- Long side member of a towed dolly's frame, which is 2,295 mm long and 520 mm wide outside.
- At both ends it meets an end beam of box tube, 40 mm wide and 70 mm high, cut at 45 degrees.
- Measured from the front end: cross tubes join its inner face at 145, 555, 1,305, 1,615, 1,925 and 2,085 mm. Wheel brackets join its outer face, centred at 390 and 2,115 mm.
- Load: 2.5 kN down at 145 mm from the pod's front cradle, including a factor of 3 for bumps. A jack on a bracket pushes up with 2.45 kN, 215 mm out from the rail's middle, and twists it.
- Outdoors, painted after the frame is joined.
- Two per dolly, 8 a year.

Bending and twist together call for a closed section, and the end beams already set 40 x 70 mm. I use the same box tube with a 3 mm wall in S235, sawn at 45 degrees at both ends. The mitres close the corners without end caps, and the long side measures the full 2,295 mm.

The cradle load acts 245 mm ahead of the front wheel: 2,500 x 245 / 10,800 mm3 = 57 MPa. The jack's 527 N m of twist gives 527,000 / (2 x 2,480 x 3) = 35 MPa in shear. Both are far below the steel's 235 MPa yield, and the wall is still thick enough to weld easily.

Welding closes the tube, so a 5 mm hole in the underside lets hot air out, and later lets water drain.

The model, in CadQuery:

```python
"""Side rail."""

import cadquery as cq

DOLLY_Y = (1215, 3510)
RAIL = (40, 70)
TUBE_WALL = 3
TUBE_CORNER = 5
VENT_D = 5
VENT_Z = 60

width, height = RAIL
length = DOLLY_Y[1] - DOLLY_Y[0] - width

# along z about its middle
outer = (
    cq.Workplane("XY")
    .box(width, height, length + 2 * width)
    .edges("|Z")
    .fillet(TUBE_CORNER)
)
bore = (
    cq.Workplane("XY")
    .box(width - 2 * TUBE_WALL, height - 2 * TUBE_WALL, length + 4 * width)
    .edges("|Z")
    .fillet(TUBE_CORNER - TUBE_WALL)
)

# mitres leave the +x side long
mitred = (
    cq.Workplane("XZ")
    .polyline([
        (-width, -length / 2 + width),
        (width, -length / 2 - width),
        (width, length / 2 + width),
        (-width, length / 2 - width),
    ])
    .close()
    .extrude(height, both=True)
)

vent = (
    cq.Workplane("XZ", origin=(0, -height / 2, VENT_Z))
    .circle(VENT_D / 2)
    .extrude(-2 * TUBE_WALL)
)

result = outer.cut(bore).intersect(mitred).cut(vent)
```
